- Floor and cable rest of a half-unit rack patch panel; 20,000 a year, dry indoors.
- Datum: panel's middle x, face y, underside z (mm).
- Front plate: face's back y 1.5; lower flange to y 20, top z 1.5.
- Three boards, middles x 0, ±139.5: 139 wide, y 1.9–55, underside z 4, tails to z 3.3; M3 screws at y 48.5, x −55.65 and 39.75 from the middle; 150 N wiring blows.
- Eight cables a board, pitch 15.9, 8.5 high with ties, 20 N in all, leave under an edge at y 72, z 18.4. M3 clamps: y 64.5, ±15.9 and ±47.7 from the middle. M4 earth: x −210, y 66.5.
- Sliding cover, 0.6 thick: inside faces x ±220.4, catch holes y 60, z 15.75, rails' top z 1.2; 5–30 N frees it.

One sheet has to back the boards, carry the cables and catch the cover. I take 1 mm galvanised steel from a progressive die: it earths through bare zinc and is thick enough for clinch nuts.

- **Floor:** it lies on the flange, top at z 2.5. Forty-three bosses and six screw seats rise 1.5 mm to the boards, with 45-degree walls that the sheet can follow.
- **Shelf:** a step lifts it to z 9.5. That leaves 8.9 mm under the cover's edge for 8.5 mm of tied cable, and stiffens the tray across its width.
- **Comb:** 24 T-shaped fingers, one a cable, keep ties from slipping off.
- **Walls:** each turns in behind the face, to be welded there. Its upper half is slit free as a tongue with a 0.6 mm dimple, 42 mm from its root. Pulling the cover presses the dimple in about 1.2 mm from its free place: 1.5 × 210,000 × 1 × 1.2 / 42² = 214 MPa, of about 260. With the cover pushed 0.3 mm to one side it is about 270, so a slight set is possible; to be tested.

The model, in CadQuery:

```python
"""Tray, its tongues drawn as the fitted cover holds them. Each is formed to stand 0.9 degrees farther out when free, about 0.7 mm at the dimple."""

from math import atan, copysign, cos, degrees, radians, sin
import cadquery as cq

EDGE_BREAK = 0.2  # on the cut edges of plate, tray and cover: they are brushed at the bench, outside the dies' programs
PLATE_T = 1.5
FLANGE_L = 440.2
CORNER_R = 1.5
GANG_PITCH, PORT_PITCH = 139.5, 15.9
GANGS = [GANG_PITCH * i for i in (-1, 0, 1)]
PORTS = [PORT_PITCH * (i - 3.5) for i in range(8)]
WEBS = [x + PORT_PITCH / 2 for x in PORTS[:-1]]


def in_gangs(places, y):
    """The places of one gang, repeated across the panel."""
    return [(gang + x, y) for gang in GANGS for x in places]


TRAY_T, TRAY_R, TRAY_W = 1, 0.8, 436
TRAY_FRONT, STEP_Y, SHELF_END, SHELF_Z = 10, 58, 74, 9.5
FLOOR_Z = PLATE_T + TRAY_T
WALL_TO, WALL_TOP = 54, 20.5
BRACKET_X, BRACKET_Z = 208, (6, 18)  # each wall runs forward and turns in behind the face
TONGUE_ROOT, TONGUE_KNEE, TONGUE_W, TONGUE_SLIT = 18, 65, 9.5, 1.2
TONGUE_Z = WALL_TOP - TONGUE_W / 2
TIP_L, TIP_TURN, TIP_R = 6, 30, 3  # the tongue's tip leads the cover on
DIMPLE_Y, DIMPLE_D, DIMPLE_H = 60, 2, 0.6
STEM_W, STEM_L, TEE_W, TEE_L, COMB_R = 8, 8, 12.5, 4, 1
BOSS_D, SEAT_D, BOSS_H, BOSS_Y = 3, 7, 1.5, (18, 28, 38.5, 48.5)
SCREW_X, SCREW_Y, CLAMP_Y = PORTS[::6], BOSS_Y[-1], 64.5
EARTH = (-210, 66.5)
M3_NUT, M4_NUT = (3, 4.2, 6.3, 1.5), (4, 5.4, 7.9, 2)  # self-clinching: thread, shank, body and its height
BOARD_SCREWS = in_gangs(SCREW_X, SCREW_Y)
CLAMPS = in_gangs(WEBS[::2], CLAMP_Y)
BOSSES = {SEAT_D: BOARD_SCREWS,  # they back the boards beside every terminal block and along both ends
          BOSS_D: in_gangs(WEBS[1::2], BOSS_Y[0]) + in_gangs(PORTS[::2], BOSS_Y[2]) + in_gangs(PORTS[2:6:2], BOSS_Y[3])
          + [(GANG_PITCH * (i - 1.5), y) for i in range(4) for y in BOSS_Y]}
COVER_W = 442
COVER_T = 0.6


def mirrored(points):
    """A line that is symmetric about x = 0, from its right half."""
    return [(-x, y) for x, y in reversed(points)] + points


FLOOR_MID, SHELF_MID, WALL_X = FLOOR_Z - TRAY_T / 2, SHELF_Z - TRAY_T / 2, (FLANGE_L - TRAY_T) / 2
TRAY_LINE = [(TRAY_FRONT, FLOOR_MID), (STEP_Y, FLOOR_MID), (STEP_Y, SHELF_MID), (SHELF_END, SHELF_MID)]
WALL_LINE = [(TRAY_W / 2, FLOOR_MID), (WALL_X, FLOOR_MID), (WALL_X, WALL_TOP)]
BRACKET_LINE = [(WALL_X, TRAY_FRONT), (WALL_X, PLATE_T + TRAY_T / 2), (BRACKET_X, PLATE_T + TRAY_T / 2)]
KNEE_X = (COVER_W - TRAY_T) / 2 - COVER_T  # the tongue's knee bears on the cover's bare inside
TONGUE_LEAN = degrees(atan((KNEE_X - WALL_X) / (TONGUE_KNEE - TONGUE_ROOT)))
TONGUE_LINE = [(WALL_X, TRAY_FRONT), (WALL_X, TONGUE_ROOT), (KNEE_X, TONGUE_KNEE),
               (KNEE_X - TIP_L * sin(radians(TIP_TURN)), TONGUE_KNEE + TIP_L * cos(radians(TIP_TURN)))]
TEE_OUTLINE = mirrored([(TEE_W / 2, STEM_L + TEE_L), (TEE_W / 2, STEM_L), (STEM_W / 2, STEM_L), (STEM_W / 2, -TRAY_T)])


def bent(section, line, thickness, radius):
    """The section of a bent strip, from its middle line and the inside radius of its bends."""
    half = thickness / 2
    for back, way in enumerate((line, line[::-1])):  # up the left side of the line, and back down the other
        points = [cq.Vector(x, y) for x, y in way]
        normals = [cq.Vector(a.y - b.y, b.x - a.x).normalized() for a, b in zip(points, points[1:])]
        start, end = points[0] + normals[0] * half, points[-1] + normals[-1] * half
        section = section.lineTo(start.x, start.y) if back else section.moveTo(start.x, start.y)
        for corner, n0, n1 in zip(points[1:], normals, normals[1:]):
            turn = copysign(radius + half, n0.cross(n1).z)  # positive to the left
            center = corner + (n0 + n1) * (turn / (1 + n0.dot(n1)))
            first, middle, last = [center - n * (turn - half) for n in (n0, (n0 + n1).normalized(), n1)]
            section = section.lineTo(first.x, first.y).threePointArc((middle.x, middle.y), (last.x, last.y))
        section = section.lineTo(end.x, end.y)
    return section.close()


def emboss(sheet, places, top, height):
    """Round bosses with walls at 45 degrees, pushed up out of the tray's sheet, whose top is z = 0 at each place."""
    cone = cq.Solid.makeCone(top / 2 + height, top / 2, height)
    bosses = [cone.moved(place) for place in places]
    hollows = [cone.moved(place * cq.Location((0, 0, -TRAY_T))) for place in places]
    return sheet.union(cq.Workplane("XY").newObject(bosses)).cut(cq.Workplane("XY").newObject(hollows))


def tray_wall():
    """The right wall. Its upper half is slit free and runs on as a spring tongue."""
    wall = bent(cq.Workplane("XY", origin=(0, 0, TONGUE_Z - TONGUE_W / 2)), TONGUE_LINE, TRAY_T, TRAY_R).extrude(TONGUE_W)
    wall = wall.faces(">Y").edges("#Z").fillet(TIP_R)
    # the chamfer runs on round the tip
    wall = wall.faces("|Z").edges().filter(lambda e: abs(e.Length() - TRAY_T) > 0.001).chamfer(EDGE_BREAK)
    dimple = (cq.Location((WALL_X, TONGUE_ROOT, TONGUE_Z), (0, 0, 1), -TONGUE_LEAN)
              * cq.Location((TRAY_T / 2, DIMPLE_Y - TONGUE_ROOT, 0), (0, 1, 0), 90))
    wall = emboss(wall, [dimple], DIMPLE_D, DIMPLE_H)
    for top, end in ((WALL_TOP, TONGUE_ROOT), (WALL_TOP - TONGUE_W - TONGUE_SLIT, WALL_TO)):
        wall = wall.union(bent(cq.Workplane("XZ", origin=(0, end, 0)), WALL_LINE[:2] + [(WALL_X, top)], TRAY_T, TRAY_R)
                          .extrude(end - TRAY_FRONT))
    return wall.union(bent(cq.Workplane("XY", origin=(0, 0, BRACKET_Z[0])), BRACKET_LINE, TRAY_T, TRAY_R)
                      .extrude(BRACKET_Z[1] - BRACKET_Z[0]))


def tie_finger():
    """One T of the comb, with its root in the shelf."""
    return (cq.Workplane("XY").polyline(TEE_OUTLINE).close().extrude(-TRAY_T)
            .edges("|Z and (not <Y)").fillet(COMB_R)
            .faces("|Z").edges().chamfer(EDGE_BREAK))


wall = tray_wall()
tray = bent(cq.Workplane("YZ", origin=(-TRAY_W / 2, 0, 0)), TRAY_LINE, TRAY_T, TRAY_R).extrude(TRAY_W)
tray = tray.edges("|Z and >Y").fillet(CORNER_R)
tray = tray.union(wall).union(wall.mirror("YZ"))
tray = tray.edges("|X and >Y").chamfer(EDGE_BREAK)  # it runs on round the ends of shelf and step

finger = tie_finger().val()
tray = tray.union(cq.Workplane("XY", origin=(0, 0, SHELF_Z)).pushPoints(in_gangs(PORTS, SHELF_END))
                  .eachpoint(lambda place: finger.moved(place)))
for top, places in BOSSES.items():
    tray = emboss(tray, [cq.Location((x, y, FLOOR_Z)) for x, y in places], top, BOSS_H)
for shank, places in ((M3_NUT[1], BOARD_SCREWS + CLAMPS), (M4_NUT[1], [EARTH])):
    tray = tray.cut(cq.Workplane("XY").pushPoints(places).circle(shank / 2).extrude(WALL_TOP))

result = tray
```
